An encoder board has to stand square and centred behind a turning magnet at the back of a motor. Design its support, 5,000 a year.

Datum: the rear plate's seat and the shaft axis; angles are seen from the shaft end.
- Plate: a 38 mm hole 2.5 deep, M3 threads on a 57 circle at 60°, 180° and 300°. Screw heads 7.3 across stand on the same circle at 0°, 120° and 240°.
- Board: 47 across, 1.6 thick, front face 17 behind the seat. At radius 20.3 it has 2.4 holes at 0° and 180° for screws, and 2.2 holes at 135° and 270° for locating.
- The magnet's holder, 15 across, turns in the middle to 14.5 behind.
- The cover leaves 65 mm across.

The place reaches about 100 °C. The board must come off without disturbing the support.

I mould it in PBT-GF30, which is stiff at 100 °C and takes up little moisture, so the board keeps its distance from the magnet.

The shape is a cup with 2 mm walls, 47 across and 17 high. At that width it passes the plate's other screw heads, whose inner edges lie at radius 24.8. A pilot 37.8 across and 2 long centres it in the plate's hole, and its open middle clears the holder widely.

Three ears reach out to the M3 threads, between those heads. They are flat and 2 thick, and the screws lie outside the board's edge, so they can be reached from behind.

Four posts carry the board. Two end in tapered pegs, 2.0 at the root, which locate it; two have 1.7 holes for self-tapping screws, which hold it. The board thus lifts off while the cup stays. Walls and posts taper by 0.7° to leave the mould.

The part in FreeCAD (millimetres):

```python
"""Encoder carrier. z = 0 is its face on the rear plate, with the pilot above it."""

import math
import FreeCAD as App
import Part
from FreeCAD import Vector

CLEAR = {2.5: 2.9, 3: 3.4, 4: 4.5, 5: 5.5}
PLATE_HOLE = 38
BOARD_T = 1.6
BRAKE_PCD = 57
CARRIER_D = 47
CARRIER_H = 17
CARRIER_WALL = 2
CARRIER_EAR_D = 7
MOULDED_PLAY = 0.2
POST_AT = 20.3
POST_D = 4.4
PEG_D = 2
POST_HOLE = 1.7
BOARD_SCREW_ANGLES, BOARD_PEG_ANGLES = (0, 180), (135, 270)


def polar(radius, angle):
    return radius * math.cos(math.radians(angle)), radius * math.sin(math.radians(angle))


def circle_of(pcd, count, first=0):
    return [polar(pcd / 2, first + k * 360 / count) for k in range(count)]


def lean(height, angle):
    return height * math.tan(math.radians(angle))


CARRIER_SCREWS = circle_of(BRAKE_PCD, 3, 60)
BOARD_SCREWS = [polar(POST_AT, a) for a in BOARD_SCREW_ANGLES]
BOARD_PEGS = [polar(POST_AT, a) for a in BOARD_PEG_ANGLES]


def half_section(points):
    """A section to revolve about Z, through (radius, z) or (radius, z, corner radius)."""
    corners = [Vector(p[0], 0, p[1]) for p in points]
    bends = []
    for k, corner in enumerate(corners):
        if len(points[k]) < 3:
            bends.append([corner])
            continue
        radius = points[k][2]
        before = (corners[k - 1] - corner).normalize()
        after = (corners[(k + 1) % len(corners)] - corner).normalize()
        half = before.getAngle(after) / 2
        start = corner + before * (radius / math.tan(half))
        middle = corner + (before + after).normalize() * (radius / math.sin(half) - radius)
        end = corner + after * (radius / math.tan(half))
        bends.append([start, middle, end])
    edges = []
    for k, bend in enumerate(bends):
        edges.append(Part.LineSegment(bends[k - 1][-1], bend[0]).toShape())
        if len(bend) == 3:
            edges.append(Part.Arc(*bend).toShape())
    return Part.Face(Part.Wire(edges))


def drafted_slot(x1, x2, width, height, angle):
    """A slot along X on z = 0 drawn down, narrowing by the draft angle."""
    top, bottom = width / 2, width / 2 - lean(height, angle)
    ends = []
    for x, turn in ((x1, 90), (x2, -90)):
        end = Part.makeCone(bottom, top, height, Vector(x, 0, -height), Vector(0, 0, 1), 180)
        end.rotate(Vector(x, 0, 0), Vector(0, 0, 1), turn)
        ends.append(end)
    section = Part.makePolygon([Vector(x1, -top, 0), Vector(x1, top, 0), Vector(x1, bottom, -height),
                                Vector(x1, -bottom, -height), Vector(x1, -top, 0)])
    middle = Part.Face(section).extrude(Vector(x2 - x1, 0, 0))
    return middle.multiFuse(ends).removeSplitter()


r, wall, pilot, taper = CARRIER_D / 2, CARRIER_WALL, (PLATE_HOLE - MOULDED_PLAY) / 2, lean(CARRIER_H, 0.7)
ear = drafted_slot(BRAKE_PCD / 2 - 4, BRAKE_PCD / 2, CARRIER_EAR_D, wall, 2)

section = half_section([(r, 0), (r - taper, -CARRIER_H), (r - wall + taper, -CARRIER_H), (r - wall, -wall, 0.8), (pilot - wall + 0.1, -wall),
                        (pilot - wall, 0), (pilot - wall + 0.1, wall), (pilot - 0.4, wall), (pilot, wall - 0.4), (pilot, 0)])
carrier = section.revolve(Vector(0, 0, 0), Vector(0, 0, 1), 360)

ears = [ear.rotated(Vector(0, 0, 0), Vector(0, 0, 1), a) for a in (60, 180, 300)]
posts = [Part.makeCone(POST_D / 2, POST_D / 2 + taper, CARRIER_H - 1, Vector(x, y, -CARRIER_H))
         for x, y in BOARD_SCREWS + BOARD_PEGS]
peg_h = BOARD_T + 0.6
pegs = [Part.makeCone(PEG_D / 2 - 0.2, PEG_D / 2, peg_h, Vector(x, y, -CARRIER_H - peg_h))
        for x, y in BOARD_PEGS]
carrier = carrier.multiFuse(ears + posts + pegs).removeSplitter()

holes = [Part.makeCone(POST_HOLE / 2 + 0.05, POST_HOLE / 2 - 0.03, 6, Vector(x, y, -CARRIER_H))
         for x, y in BOARD_SCREWS]
holes += [Part.makeCylinder(CLEAR[3] / 2, wall + 2, Vector(x, y, -wall - 1)) for x, y in CARRIER_SCREWS]
for hole in holes:
    carrier = carrier.cut(hole)

result = carrier
Part.show(result)
```
